Design the pinion that takes a servo motor's torque, up to 10 N m and 5,000 rpm, to the central gear under a robot's turret. From the motor's face, the 22 mm shaft has its shoulder at 23 mm and its end at 49.5 mm, with a 6 mm key 20 mm long and an M6 thread in the end; the central gear has 112 teeth of module 1.5 between 37 and 49 mm, on an axis 105 mm away. It runs in grease, goes in with the motor through a 50 mm bore, and 1,500 are needed a year.

Centre distance and module settle the teeth: 2 × 105 / 1.5 − 112 = 28, a 4:1 reduction. The tip diameter is 45 mm, which passes the 50 mm bore.

The pitch radius is 21 mm, so 10 N m makes 476 N at the teeth. Over the mating gear's 12 mm width that is about 75 MPa at the root, low for case-hardened 16MnCr5; hardening is there for wear at motor speed.

The teeth are 15 mm wide and reach past the mating gear on both sides, so small errors in height cost no contact. Behind them a 34 mm hub runs back to the shaft's shoulder. The whole length is 27 mm, 0.5 more than the shaft beyond its shoulder, so an end washer clamps the pinion and not the shaft.

The keyway goes 2.8 mm into the hub and leaves about 3 mm of wall there, and 5 mm under the tooth roots. Blank and bore are turned, the keyway is broached, the teeth are hobbed, and the bore is ground after hardening.

CAD program (FreeCAD, mm):

```python
"""J1 pinion. z = 0 is at the shaft's shoulder, 23 mm from the motor's face, and z runs toward the shaft's end."""

from math import acos, cos, degrees, pi, radians, sin, tan

import FreeCAD as App
import Part
from FreeCAD import Vector

KEY = {22: (6, 3.5, 2.8, 20)}  # DIN 6885: width, shaft depth, hub depth, length

# A keyed spur gear: its hub from z = 0, its teeth at the far end.
module = 1.5
teeth = 28
face = 15
length = 27
hub = 34
bore = 22
edge = 0.3


def polar(r, angle, z=0):
    return Vector(r * cos(radians(angle)), r * sin(radians(angle)), z)


def spun(points):
    """Points (radius, z) revolved about z."""
    profile = [Vector(r, 0, z) for r, z in points]
    return Part.Face(Part.makePolygon(profile + profile[:1])).revolve(Vector(0, 0, 0), Vector(0, 0, 1), 360)


def gap_side(module, teeth, backlash, root, tip):
    """Radius and half angle of an involute tooth gap at root, pitch circle and tip."""
    r, pressure = module * teeth / 2, radians(20)
    involute = lambda a: tan(a) - a
    return [(q, (pi * module / 2 + backlash) / (2 * r) - involute(pressure) + involute(acos(min(1, r * cos(pressure) / q))))
            for q in (r - root * module, r, r + tip * module)]


def tooth_gaps(module, teeth, z0, z1):
    """All that the hob takes away; a tooth stands on +x."""
    side, edges = gap_side(module, teeth, 0.06 * module, 1.25, 1.05), []
    for k in range(teeth):
        falls, rises = ([polar(q, 360 * (k + 0.5) / teeth + s * degrees(a), z0) for q, a in side] for s in (-1, 1))
        following = polar(side[2][0], 360 * (k + 1.5) / teeth - degrees(side[2][1]), z0)
        edges += [
            Part.Arc(*falls[::-1]).toShape(),
            Part.makeLine(falls[0], rises[0]),
            Part.Arc(*rises).toShape(),
            Part.makeLine(rises[2], following),
        ]
    toothed = Part.Face(Part.Wire(edges)).extrude(Vector(0, 0, z1 - z0))
    return Part.makeCylinder(side[2][0] + 2, z1 - z0, Vector(0, 0, z0)).cut(toothed)


def keyway(bore, z0, z1):
    w, _, deep, _ = KEY[bore]
    return Part.makeBox(bore / 2 + deep, w, z1 - z0, Vector(0, -w / 2, z0))


r_hub, r_tip, r_bore = hub / 2, module * (teeth + 2) / 2, bore / 2
shoulder = length - face

blank = spun([
    (r_hub - edge, 0),
    (r_hub, edge),
    (r_hub, shoulder),
    (r_tip - edge, shoulder),
    (r_tip, shoulder + edge),
    (r_tip, length - edge),
    (r_tip - edge, length),
    (r_bore + edge, length),
    (r_bore, length - edge),
    (r_bore, edge),
    (r_bore + edge, 0),
])
# The seam goes into a tooth gap and the keyway, so that it splits no face
blank.rotate(Vector(0, 0, 0), Vector(0, 0, 1), 180 / teeth)

result = blank.cut(tooth_gaps(module, teeth, shoulder, length)).cut(keyway(bore, 0, length))
Part.show(result)
```
